Two friction hinges under the floor of an outdoor charger cabinet carry its drop-down cover, and each can put 6 N·m into a steel floor only 1.5 mm thick. A reinforcement on the floor's upper face, one above each hinge and 6,000 a year in all, has to receive the hinge's four M4 screws from below and spread this moment. Measured inward from the hinge's axis and sideways from its middle, the screws are at 17 and 37 mm in and 19 mm each side, the hinge's base is 55 mm wide and ends 44 mm in, the bend of the cabinet's front flange ends 4.6 mm in, and the nuts of cable ports begin 107 mm in.

At the rear edge of the hinge's base the floor alone would see 6,000 / (55 × 1.5² / 6) = 291 MPa, more than soft sheet steel bears. A 3 mm plate, 60 mm wide, takes the same moment at 6,000 / (60 × 3² / 6) = 67 MPa.

It therefore runs on to 70 mm from the axis, 26 mm past the base, and hands the load to the floor over a larger area. In front it starts at 7 mm, clear of the flange's bend. The rear corners are rounded to 12 mm and the front ones to 3 mm.

The four holes are tapped M4. Three millimetres gives 3 / 0.7 = 4 threads, where the floor would give two, and no loose nuts have to be held inside the cabinet.

The plate is flat S235, cut by laser, then drilled and tapped in a jig. It is spot-welded to the floor and coated with it.

CAD program (CadQuery, mm):

```python
"""Hinge plate. Tapped for a hinge's screws; it doubles the chassis' floor above it. y = 0 is the hinge's axis."""

import cadquery as cq

SIDES = (-1, 1)
HINGE_PLATE_T = 3
HINGE_HOLES = [(side * 19, y) for y in (17, 37) for side in SIDES]

plate = (
    cq.Workplane("XY")
    .moveTo(0, (7 + 70) / 2)
    .rect(60, 70 - 7)
    .extrude(HINGE_PLATE_T)
    .edges("|Z and <Y").fillet(3)
    .edges("|Z and >Y").fillet(12)
    .cut(cq.Workplane("XY").pushPoints(HINGE_HOLES).circle(4 / 2).extrude(HINGE_PLATE_T))
)

result = plate
```
